To zero the tilting axis of a robot's wrist, a sprung pin in a cartridge is pushed into a V notch on the rim of the fork, and this part holds the cartridge on the moving head. Take the point midway between the two M4 threads in a machined flat on the head as origin, with z away from the flat, which runs from y = -13 to 7 mm: the threads lie at x = ±15 mm and 3 mm pin holes at x = ±6; the cartridge's axis runs along y at x = 0, z = 23, and its shoulder must lie at y = -6, 18 mm before the notch's root, which is 36 mm from the tilting axis. The cartridge has a 10 mm press seat 11 mm long, and everything beyond y = 9 is taken by the gear unit and the fork; the zero must survive removal of the part.

A sideways shift of 0.1 mm at 36 mm radius moves the zero by 0.16 degrees, so screws alone can't place this part. Two 3 mm pins do, one round and one relieved, so that both always enter their holes.

The holder is an upside-down T. Its foot is 44 mm long and 7 mm high, with counterbores that sink the two screw heads flush. The upright is 16 mm wide and 31 high, leaving 3 mm of steel on each side of the cartridge's bore.

It is 12 mm thick throughout, enough to grip all 11 mm of the press seat, and ends at y = 6, clear of the gear unit. One thickness means the outline is milled from plate in one clamping on its side, with the holes drilled afterwards. The cartridge's bore and the two pin holes are then reamed, as a drill alone cuts too wide for a press seat or a locating pin. Free-cutting steel holds a press fit through repeated gauge changes and machines quickly.

The model, in CadQuery:

```python
"""Gauge holder. Stands on the head and aims its gauge at the rim of the near prong."""

import cadquery as cq

CLEAR = {3: 3.4, 4: 4.5, 5: 5.5, 6: 6.6, 8: 9, 10: 11, 12: 13, 16: 18}
GAUGE_PITCH = 30
GAUGE_THICK = 7
GAUGE_D = 10

seat = 49 - 26  # height of the gauge's axis above the head
width = 12

foot = (
    cq.Workplane("XY")
    .box(44, width, GAUGE_THICK, centered=(True, True, False))
    .edges("|Y and >Z")
    .fillet(1)
)
post = (
    cq.Workplane("XY")
    .box(16, width, seat + 8, centered=(True, True, False))
    .edges("|Y and >Z")
    .fillet(5)
)
holder = (
    foot.union(post)
    .edges("|Y")
    .edges(cq.selectors.BoxSelector((-9, -1, GAUGE_THICK - 1), (9, 1, GAUGE_THICK + 1)))
    .fillet(3)
)

# Screws down through the foot
holder = (
    holder.copyWorkplane(cq.Workplane("XY", origin=(0, 0, GAUGE_THICK)))
    .rarray(GAUGE_PITCH, 1, 2, 1)
    .cboreHole(CLEAR[4], 7.5, 4)
)

# Blind holes in the underside
holder = (
    holder.copyWorkplane(cq.Workplane("XY"))
    .rarray(12, 1, 2, 1)
    .circle(3 / 2)
    .cutBlind(5)
)

# Gauge bore
holder = (
    holder.copyWorkplane(cq.Workplane("XZ", origin=(0, -width / 2, seat)))
    .hole(GAUGE_D)
)

result = holder
```
